- Covers a small control board that hangs under a wooden shelf on a restaurant counter, against knocks and wiping hands.
- Datum: middle of the board; the shelf's underside z = 0.
- Board: 84 mm along the shelf, 54 mm across, its lower face at z = −6.6. Leave 15 mm below it for components.
- Cables leave at both ends of the board, through grip bars that start 58 mm from the middle.
- Plates are handled below; keep above z = −50.
- The shelf is 18 mm plywood and takes 3.5 mm screws.
- Must come off without disturbing the board or its cables.
- 200 a year.

The shelf already protects the board from above, so the hood has to close only the bottom and the long sides. A hat section in 1 mm stainless 304 does that with four bends, and needs no paint where it is wiped.

Inside it is 65 mm wide, 5.5 mm clear of the board on each side. It is 23.5 mm deep, which leaves 16.9 mm for components. Its outside reaches 24.5 mm below the shelf.

The ends stay open for the cables. At 114 mm long, the hood stops 1 mm short of each grip bar and so comes straight down past them. It is no seal against spray from the ends.

A flange along each side lies flat on the shelf, with one 4 mm hole in its middle. Two screws hold it, neither shared with the board.

The part in CadQuery (millimetres):

```python
"""Board hood."""

import cadquery as cq

HOOD_T, HOOD_L, HOOD_HALF, HOOD_H, HOOD_FLANGE, HOOD_SCREW_Y = 1, 114, 33, 24, 16, 42
CLEAR = 4

# the inside radius is one thickness
INNER_R, OUTER_R = HOOD_T, 2 * HOOD_T
BEND = 1.5 * HOOD_T

hood = (
    cq.Workplane("YZ")
    .moveTo(0, -HOOD_H - HOOD_T / 2)
    .hLineTo(HOOD_HALF - BEND)
    .tangentArcPoint((OUTER_R, OUTER_R))
    .vLineTo(-OUTER_R)
    .tangentArcPoint((INNER_R, INNER_R))
    .hLineTo(HOOD_HALF + HOOD_FLANGE)
    .vLineTo(0)
    .hLineTo(HOOD_HALF + BEND)
    .tangentArcPoint((-OUTER_R, -OUTER_R))
    .vLineTo(-HOOD_H + BEND)
    .tangentArcPoint((-INNER_R, -INNER_R))
    .hLineTo(0)
    .close()
    .extrude(HOOD_L / 2, both=True)
    .mirror("XZ", union=True)
)

screw_holes = (
    cq.Workplane("XY")
    .pushPoints([(0, -HOOD_SCREW_Y), (0, HOOD_SCREW_Y)])
    .circle(CLEAR / 2)
    .extrude(-HOOD_T)
)

result = hood.cut(screw_holes)
```
